Body of a hand-set regulator for dry nitrogen: 34 bar supply, 10 bar at most after the seat. Heights are from the panel face.

- Panel: two M5 screws, 19 apart.
- Four 1/4 NPT fittings, screwed in 10 mm, axes at 21.5, port faces 24 from the centre: supply at 0°, gauge at 90°, outlet at 180°, supply tapping at 270°.
- Filter disc, 10 × 1.5, in the supply port, held tight.
- Poppet guide, 8.9 across, standing at 9; poppet and spring above it.
- Seat, 12.9 across, lying at 29. An M14×1 bushing presses it; the bushing's head lands at 37.
- Diaphragm foil, 44 across, free over 40, clamped at 41 and sealed metal to metal.
- Bonnet, M48×1.5, reaching down to 32. It clamps with about 10 kN.
- Clamping ring: its 44.2 mm bore reaches down to 40.2.

Everything inside but the filter is stacked on one axis, so the body is turned from 52 mm bar of 316L. Well, seat floor, thread and sealing land are cut in one chucking and stay concentric.

The foil seals on a land only 0.4 mm wide round the 40 mm chamber. There 10 kN on 51 mm² gives about 200 MPa. Outside it the face falls away by 0.3 mm.

Two 4 mm ducts drop from the chamber's floor, 12.5 mm off the axis, into the gauge and outlet ports. The tapping's 4 mm duct runs level into the 9 mm well and so carries supply pressure. The filter is pressed into a 9.9 mm bore behind the supply thread.

The thinnest metal round the supply is 2.15 mm, between the port's thread and the shoulder under the bonnet: 3.4 × 6.85 / 2.15 = 11 MPa. The taper thread's wedging adds to this, so the port is to be proof tested.

CAD program (FreeCAD, mm):

```python
"""Regulator body."""

from math import radians, tan

import FreeCAD as App
import Part
from FreeCAD import Vector

NPT_QUARTER = (13.7, 1.411, 10.6)
BONNET_THREAD, SEAT_THREAD = (48, 1.5, 46.5), (14, 1, 13)
M5 = (5, 0.8, 4.2)
POINT, PORT_EDGE = 140, 0.3  # drill point angle; how far the chamfer at a port's mouth reaches past the thread
SQUEEZE = 0.1
AXIS_Z = 21.5
BODY_D, BODY_H, BODY_NECK_Z, PORT_R, SPOT_D = 52, 41, 30.5, 24, 15
TAPPED_L, DRILLED_L, DUCT_D, DUCT_R, MOUNT_PITCH, MOUNT_TAP = 13, 13.5, 4, 12.5, 19, (M5, 6, 8.5)
DUCTS, MOUNT_HOLES = [(0, DUCT_R), (-DUCT_R, 0)], [(-MOUNT_PITCH / 2, 0), (MOUNT_PITCH / 2, 0)]
CHAMBER_D = 40
CHAMBER_Z = 37
LAND_H = 1
SEAT_Z = 29
SEAT_T = 2
WELL_D = 9
WELL_Z = 9
FILTER_D = 10
FILTER_R = 8.5
PLENUM_D = 8
PLENUM_R = 7
FEED_D = 5
SEAL_LAND = 0.4
FOIL_D = 44


def turned(*outline, on=App.Placement()):
    """Revolves an outline of (diameter, height) about the placement's z axis."""
    points = [Vector(d / 2, 0, z) for d, z in outline]
    section = Part.Face(Part.makePolygon(points + points[:1]))
    solid = section.revolve(Vector(0, 0, 0), Vector(0, 0, 1), 360)
    solid.Placement = on
    return solid


def rod(d, low, high, on):
    return turned((0, low), (d, low), (d, high), (0, high), on=on)


def drill(d, depth, on):
    return turned((0, 0), (d, 0), (d, -depth), (0, -depth - d / 2 / tan(radians(POINT / 2))), on=on)


def tap(thread, length, depth, on):
    return [drill(thread[2], depth, on), rod(thread[0], -length, 0, on)]


def port(thread, length, depth, on):
    mouth = turned((0, 0), (thread[0] + 2 * PORT_EDGE, 0), (thread[0], -PORT_EDGE), (0, -PORT_EDGE), on=on)
    return tap(thread, length, depth, on) + [mouth]


def root(thread):
    return round(thread[0] - 1.55 * thread[1], 1)


def relief(thread):
    return round(1.6 * thread[1], 1)


def stud(thread, shoulder, tip):
    """A male thread, with a relief at its shoulder and a chamfer at its tip."""
    d, core = thread[0], root(thread)
    first, last = shoulder + relief(thread), tip - (d - core) / 2
    return [(core, shoulder), (core, first), (d, first), (d, last), (core, tip)]


def level(z, at=(0, 0), up=1):
    return App.Placement(Vector(*at, z), App.Rotation(Vector(1, 0, 0), 0 if up > 0 else 180))


def side(angle, reach, z=0):
    """An upright face that looks outward at that angle."""
    up = Vector(0, 0, 1)
    way = App.Rotation(up, angle).multVec(Vector(1, 0, 0))
    return App.Placement(way * reach + Vector(0, 0, z), App.Rotation(up, way.cross(up), way, "ZXY"))


body = turned(
    (0, 0),
    (BODY_D - 2, 0),
    (BODY_D, 1),
    (BODY_D, BODY_NECK_Z),
    *stud(BONNET_THREAD, BODY_NECK_Z, BODY_H - LAND_H),
    (FOIL_D, BODY_H - LAND_H),
    (FOIL_D, BODY_H - 0.3),
    (CHAMBER_D + 2 * SEAL_LAND, BODY_H),
    (CHAMBER_D, BODY_H),
    (CHAMBER_D, CHAMBER_Z),
    (SEAT_THREAD[0], CHAMBER_Z),
    (SEAT_THREAD[0], SEAT_Z + SEAT_T),
    (SEAT_THREAD[2], SEAT_Z + SEAT_T),
    (SEAT_THREAD[2], SEAT_Z),
    (WELL_D, SEAT_Z),
    (WELL_D, WELL_Z),
    (0, WELL_Z),
)

cuts = []
for angle in (0, 90, 180, 270):  # inlet, gauge, outlet, spare
    cuts.append(rod(SPOT_D, 0, 5, side(angle, PORT_R, AXIS_Z)))
    cuts += port(NPT_QUARTER, TAPPED_L, DRILLED_L, side(angle, PORT_R, AXIS_Z))
cuts.append(rod(FILTER_D - SQUEEZE, FILTER_R, PORT_R, side(0, 0, AXIS_Z)))
cuts.append(drill(PLENUM_D, PORT_R - PLENUM_R, side(0, PORT_R, AXIS_Z)))
cuts.append(drill(FEED_D, PORT_R, side(0, PORT_R, AXIS_Z)))
cuts.append(drill(DUCT_D, PORT_R, side(270, PORT_R, AXIS_Z)))
for at in DUCTS:
    cuts.append(drill(DUCT_D, CHAMBER_Z - AXIS_Z, level(CHAMBER_Z, at)))
for at in MOUNT_HOLES:
    cuts += tap(*MOUNT_TAP, level(0, at, -1))

for tool in cuts:
    body = body.cut(tool)

result = body.removeSplitter()
Part.show(result)
```
